A telescopic robot lift has a 90 × 70 mm aluminium tube, with 4 mm corners, that slides inside a larger one of 96 × 76 mm inner size. The lower end of the inner tube must be guided there, and the travel must end at 275 mm. Heights count from the floor plate that closes the outer tube. With the lift down, the foot of the inner tube hangs 3 mm above that plate, and the guide in the outer tube's mouth has its underside at 384 mm. A leaning, loaded robot presses the lower end sideways with up to 1,500 N. The slide is greased, runs at up to 100 mm/s, and is built 50 times a year.

Guide and end stops can be one piece, since both belong to the foot of the moving tube. It is sintered in PA12, which slides on greased aluminium and needs no mould for its thin, tall shape.

The guide is a closed band 20 mm high, bonded round the tube. Outside it measures 95.6 × 75.6 mm, which leaves 0.2 mm of play a side, and its wall is 2.75 mm. At 1,500 N the pressure is 1,500 / (92 × 20) = 0.8 N/mm² on the wide faces and 1,500 / (72 × 20) = 1.0 N/mm² on the narrow ones, which is still little for greased nylon.

The stops are tongues 16 mm wide, at front and back. They reach 3 mm below the band, to land on the floor plate, and 86 mm above it. The whole shoe is then 109 mm high, and 109 + 275 = 384 mm is where it meets the upper guide. Narrow tongues do this with less nylon and less rubbing surface than a full sleeve.

The part in CadQuery (millimetres):

```python
"""Middle shoe. Bonded round the foot of a tube; its tongues are the stops of the stroke.
Drawn with the lift down; the top of the floor plate lies at z = 94."""

import cadquery as cq

STAGE_STROKE = 275
PLATE_T = 6
TUBES = {"outer": (100, 80, 94, 494), "middle": (90, 70, 103, 502)}  # width, depth, from, to
FEET = {"middle": TUBES["middle"][2] - PLATE_T}  # underside of the foot plate
TUBE_WALL, GLIDE_PLAY, GLIDE_H = 2, 0.2, 16  # the glides are scraped to this play, and greased


def tube_section(stage, low, high, grow=0):
    """The outline of a tube, grown all round, as a solid between two heights."""
    width, depth = TUBES[stage][:2]
    return (
        cq.Workplane("XY", origin=(0, 0, low))
        .rect(width + 2 * grow, depth + 2 * grow)
        .extrude(high - low)
        .edges("|Z")
        .fillet(max(4 + grow, 1))
    )


def beside_tongues(low, high):
    """The room on both sides of the tongues, between two heights."""
    return (
        cq.Workplane("XY", origin=(0, 0, low))
        .pushPoints([(-34, 0), (34, 0)])
        .rect(52, 120)
        .extrude(high - low)
    )


stage = "middle"
outside = "outer"

foot = min(TUBES[stage][2], FEET[stage])
shoe = (
    tube_section(outside, TUBES[outside][2], TUBES[outside][3] - GLIDE_H - STAGE_STROKE, -TUBE_WALL - GLIDE_PLAY)
    .cut(tube_section(stage, 0, 600, 0.05))
    .cut(beside_tongues(0, foot))
    .cut(beside_tongues(foot + GLIDE_H + 4, 600))
)

result = shoe
```
